An underwater drone's upper and lower foam floats meet at a level seam on each side, with a 0.4 mm gap, and need a key there that stops both from sliding fore and aft. Measured out from the hull's axis, a steel bar behind the seam has its outer face at 98 mm, with an M3 thread in the middle; the float walls run from 109.5 to 117 mm, have a 2 mm bevel along the seam and can be notched to suit. The key carries 11 N, must not stand proud of the floats, lives in sea water, and is needed 80 times a year.

A long, thin key fills the seam without cutting much foam. I print it in resin and paint it.

It is 110 mm long and 5 mm high with round ends, so about 2.3 mm of it engages each float. Each float pushes with half of the 11 N on roughly 2.3 x 5.5 mm, or 0.4 MPa, which rigid foam can bear.

From the bar's face at 98 mm the key reaches out to 116.5 mm, 0.5 mm below the floats' skin.

A 5 mm strip is too thin to sink an M3 cap head, which is 5.5 mm across. The middle therefore swells to a 9 mm boss with a 6 mm counterbore. The boss also gives each float a second shoulder to bear on.

CAD program (CadQuery, mm):

```python
"""Seam key. Keys both floats to a keel bar."""

import cadquery as cq

WAIST_W = 234
KEEL_X = 88
KEEL_THICK = 10
SEAM_KEY_LENGTH, SEAM_KEY_THICK, SEAM_KEY_BOSS, SEAM_KEY_SEAT = 110, 5, 9, 13
KEEL_FACE = KEEL_X + KEEL_THICK
CLEAR = {2.5: 2.9, 3: 3.4, 4: 4.5, 5: 5.5, 6: 6.6}

depth = WAIST_W / 2 - KEEL_FACE - 0.5
outline = cq.Workplane("YZ", origin=(KEEL_FACE, 0, 0))

boss = outline.circle(SEAM_KEY_BOSS / 2).extrude(depth)
key = (
    cq.Workplane("YZ", origin=(KEEL_FACE, 0, 0))
    .slot2D(SEAM_KEY_LENGTH, SEAM_KEY_THICK)
    .extrude(depth)
    .union(boss)
    .copyWorkplane(cq.Workplane("YZ", origin=(WAIST_W / 2, 0, 0)))
    .pushPoints([(0, 0)])
    .cboreHole(CLEAR[3], 2 * 3, WAIST_W / 2 - KEEL_FACE - SEAM_KEY_SEAT)
)

result = key
```
